- Carries a small humanoid's upper body on its waist joint and ties the two shoulder servos together.
- Datum: midway between the shoulders on their common axis, y forward; heights from this part's underside. The axis is 26.7 up.
- Shoulder servos: outer faces at x = ±73.5, undersides 10.7 up. M2 threads 13.2 up at y = 6.5, 14.5, 22.5 and 30.5; horns 22 across. A spine 1.3 proud of each outer face begins 17.7 up.
- Waist column below: centre y = 13, four M2 screws from above on a 16 circle, 7.8 spigot.
- Above: circuit board on posts at (±32.5, ±15.5); battery tray, screwed at (±43, 30.5); its strap skims the waist screws.
- Shells, inside at x = ±75.5, are screwed on 13.2 up at y = -15.5, where no servo reaches, and 22.5.
- Leg leads with 11.6 x 5.2 plugs rise at (±58, -13.5), tied at (±44, -14). Arm leads are tied underneath at (±59.75, -2), their 9.8-wide sockets at (±59.75, 27).
- Load: 6 N at each servo, x = ±57.5.
- 30 a year.

A wide U of 1.52 mm 5052-H32, laser-cut and folded twice, does the job in one piece. Its 17 mm ends stand outside the servos with 0.15 mm of play a side, and countersunk screws at y = 6.5 and 30.5 draw them in. A round bite in each end clears the horn.

The shells share the same row. At y = 22.5 their screw passes into the servo; at y = -15.5 the sheet takes a clinch nut. Clinch parts for a 4.2 mm hole need at least 4.8 mm from their middle to an edge, or it bulges and they grip less. Plain ends would give these nuts only 4.0 mm, both behind and above. So each end has a 10 mm square ear round its nut, which gives 5.0 mm; it stops 1.5 mm behind the servo's spine.

Clinched posts at the board's two rear corners would also lie 4.0 mm from the rear edge, and the web cannot grow there: the shell's wall stands 0.9 mm behind it. Instead the board rests on 4.5 mm sleeves, glued down level with the clinched front posts, and its screws pass through them into M2.5 threads cut in the sheet. Three turns are enough for a circuit board. The board's designer is asked for screws 8 mm long at these two corners.

The web is 54.5 mm deep. Beside the inner windows 36.5 mm of it remains: 6 N x 40.5 mm over 36.5 x 1.52² / 6 gives 17 MPa, far below yield near 190.

An 8 mm hole takes the column's spigot. The four waist holes are countersunk, so that the heads lie flush under the battery's strap. Openings of 14 x 6.5 mm pass the leg leads' plugs, and pairs of slots hold the ties. Two more pairs of windows take out weight.

CAD program (FreeCAD, mm):

```python
"""Chest floor. z = 0 lies 18.8 below its underside, so the shoulders' axis is at z = 45.5; x and y are the brief's."""

import math
import FreeCAD as App
import Part
from FreeCAD import Vector

SHEET = 1.52  # 5052-H32
BEND = SHEET  # inside radius
PLAY = 0.3  # round a printed or laser-cut seat
GAP = PLAY / 2  # each side of a fork or shell that slides over a servo; its screws draw it shut
M2_CLEAR = 2.4
M2_SINK = 4.5
CLINCH_HOLE = 4.2  # self-clinching nuts and standoffs
CLINCH_EDGE = 5.0  # from a clinch nut's middle to the edges of its ear; it needs 4.8
BOARD_TAP = 2.05  # tapped M2.5, where a standoff would lie too near the edge
ARM_BEND = 9.5
TIE_WIDE = 2.5
TIE_T = 0.8
TIE_SPAN = 5.0
SERVO_HALF = 16.0
SPINE_HALF = 9.0
HORN_D = 22.0
HORN_FACE = 20.5
HORN_CIRCLE = 16.0
PILOT_D = 8.0
ROW = 13.5  # flange holes, each side of the middle
STATIONS = (6.5, 14.5, 22.5, 30.5)  # flange holes, from the axis
HORN_HOLES = [(HORN_CIRCLE / 2 * math.cos(math.radians(a)), HORN_CIRCLE / 2 * math.sin(math.radians(a))) for a in (45, 135, 225, 315)]
FORK_IN = SERVO_HALF + GAP
LINK_HALF = 19.5
YOKE_REACH = 23.0
PELVIS_DECK = 28.3  # top of the pelvis frame, on which the waist servo stands
YAW_Z = PELVIS_DECK + SERVO_HALF
PELVIS_TOP = 67.0
WAIST_HORN, COLUMN_LONG = YAW_Z + HORN_FACE, 21.0
WAIST_Y = 13.0
SHOULDER_SERVO, SHOULDER_Z = 57.5, 45.5
SPOOL_T = 2.5
SHOULDER_X = SHOULDER_SERVO + HORN_FACE + SPOOL_T + YOKE_REACH
CHEST_HALF = SHOULDER_SERVO + LINK_HALF
COIL_X = (CHEST_HALF + SHOULDER_X - YOKE_REACH) / 2
FRAME_BACK, FRAME_TAP = 19.5, 15.5
FLOOR_Z = WAIST_HORN + COLUMN_LONG - PELVIS_TOP
FLOOR_TOP = FLOOR_Z + SHEET
TRAY_SCREWS = [(-43.0, 30.5), (43.0, 30.5)]
LEG_TIE, FLOOR_WAY = (44.0, -14.0), (52.0, 66.0, -16.5, -10.0)  # on the chest's floor
ARM_LANE = COIL_X - 2 * ARM_BEND
ARM_TIE = -2.0
SOCKET_TIE = 27.0
ARM_PLUG = (9.8, 8.3, 8.0)
BOARD_POSTS = [(x, y) for x in (-32.5, 32.5) for y in (-15.5, 15.5)]
X, Z = Vector(1, 0, 0), Vector(0, 0, 1)


def traced(arcs):
    """The face inside a ring of arcs (start, middle, end) and the lines between them."""
    edges = []
    for (start, middle, end), (following, _, _) in zip(arcs, arcs[1:] + arcs[:1]):
        if (end - start).Length > 1e-6:
            edges.append(Part.Arc(start, middle, end).toShape())
        if (following - end).Length > 1e-6:
            edges.append(Part.LineSegment(end, following).toShape())
    return Part.Face(Part.Wire(edges))


def rounded(*corners):
    """A polygon of corners (u, v) or (u, v, radius)."""
    points, arcs = [Vector(c[0], c[1], 0) for c in corners], []
    for k, (point, corner) in enumerate(zip(points, corners)):
        radius = corner[2] if len(corner) > 2 else 0
        back, on = (points[k - 1] - point).normalize(), (points[(k + 1) % len(points)] - point).normalize()
        half = math.acos(back.dot(on)) / 2
        run = radius / math.tan(half)
        arcs.append((point + back * run, point + (back + on).normalize() * (radius / math.sin(half) - radius), point + on * run))
    return traced(arcs)


def rect(u0, u1, v0, v1, radius=0.0):
    return rounded((u0, v0, radius), (u1, v0, radius), (u1, v1, radius), (u0, v1, radius))


def channel(u0, u1, web, tip):
    """The section of a sheet U: inside from u0 to u1, the outside of its web at v = web, its legs out to tip."""
    inner = web + math.copysign(SHEET, tip - web)
    return rounded((u0 - SHEET, tip), (u0 - SHEET, web, BEND + SHEET), (u1 + SHEET, web, BEND + SHEET), (u1 + SHEET, tip), (u1, tip), (u1, inner, BEND), (u0, inner, BEND), (u0, tip))


def tie_slots(u, v, span=TIE_SPAN):
    """For a cable tie round a lead that runs along u."""
    return [rect(u - TIE_WIDE / 2 - PLAY, u + TIE_WIDE / 2 + PLAY, v + s * (span / 2 - PLAY), v + s * (span / 2 + TIE_T + 0.5), 0.4) for s in (-1, 1)]


def across(axis, at, point):
    """The place of a point (y, z) at x = at, or of a point (x, y) at z = at."""
    u, v = point
    return Vector(at, u, v) if axis == "x" else Vector(u, v, at)


def discs(points, d, axis, start, end):
    """Round cutters along an axis."""
    way = {"x": X, "z": Z}[axis] * math.copysign(1, end - start)
    return [Part.makeCylinder(d / 2, abs(end - start), across(axis, start, point), way) for point in points]


def sink(points, axis, face, to, d=M2_CLEAR, head=M2_SINK):
    """Countersunk holes from a face."""
    way = {"x": X, "z": Z}[axis] * math.copysign(1, to - face)
    depth = (head - d) / 2
    cones = [Part.makeCone(head / 2, d / 2, depth, across(axis, face, point), way) for point in points]
    return discs(points, d, axis, face, to) + cones


def chest_bridge(web, side, front, ties):
    """A long U over the outer flanges of both shoulder servos; side is the row that it takes, below (-1) or above (1) their axis."""
    inner, row = SHOULDER_SERVO + FORK_IN, SHOULDER_Z + side * ROW
    section = channel(-inner, inner, web, SHOULDER_Z + side * (SPINE_HALF + 0.5))
    section = section.rotated(Vector(0, 0, 0), X, 90).translated(Vector(0, -FRAME_BACK, 0))
    bridge = section.extrude(Vector(0, front + FRAME_BACK, 0))
    ears = []
    for x in (-inner - SHEET, inner):
        corner = Vector(x, -FRAME_TAP - CLINCH_EDGE, row - CLINCH_EDGE)
        ears.append(Part.makeBox(SHEET, 2 * CLINCH_EDGE, 2 * CLINCH_EDGE, corner))  # keeps the clinch nut off the edges
    bridge = bridge.multiFuse(ears).removeSplitter()
    cuts = discs([(0, SHOULDER_Z)], HORN_D + 1.2, "x", -CHEST_HALF, CHEST_HALF)
    cuts += discs([(STATIONS[2], row)], M2_CLEAR, "x", -CHEST_HALF, CHEST_HALF)
    cuts += discs([(-FRAME_TAP, row)], CLINCH_HOLE, "x", -CHEST_HALF, CHEST_HALF)
    for s in (-1, 1):
        cuts += sink([(y, row) for y in ties], "x", s * (inner + SHEET), s * inner)
    return bridge.cut(cuts)


FLOOR_TIES = STATIONS[::3]

floor = chest_bridge(FLOOR_Z, -1, STATIONS[3] + 4.5, FLOOR_TIES)
cuts = discs([(0, WAIST_Y)], PILOT_D, "z", FLOOR_Z, FLOOR_TOP)
cuts += discs(BOARD_POSTS[1::2], CLINCH_HOLE, "z", FLOOR_Z, FLOOR_TOP)
cuts += discs(TRAY_SCREWS, M2_CLEAR, "z", FLOOR_Z, FLOOR_TOP)
cuts += discs(BOARD_POSTS[::2], BOARD_TAP, "z", FLOOR_Z, FLOOR_TOP)  # the rear two, under sleeves
cuts += sink([(x, WAIST_Y + y) for x, y in HORN_HOLES], "z", FLOOR_TOP, FLOOR_Z)  # flush, clear of the battery
for s in (-1, 1):
    x0, x1, y0, y1 = FLOOR_WAY
    windows = [rect(s * x0, s * x1, y0, y1, 2), rect(s * 17, s * 38, -9, 9, 6), rect(s * 43, s * 67, 3, 21, 7)]
    arm_ties = [slot.rotated(Vector(0, 0, 0), Z, 90).translated(Vector(s * ARM_LANE, 0, 0)) for slot in tie_slots(ARM_TIE, 0) + tie_slots(SOCKET_TIE, 0, ARM_PLUG[0])]
    for face in windows + arm_ties + tie_slots(s * LEG_TIE[0], LEG_TIE[1]):
        cuts.append(face.translated(Vector(0, 0, FLOOR_Z)).extrude(Vector(0, 0, SHEET)))

result = floor.cut(cuts)
Part.show(result)
```
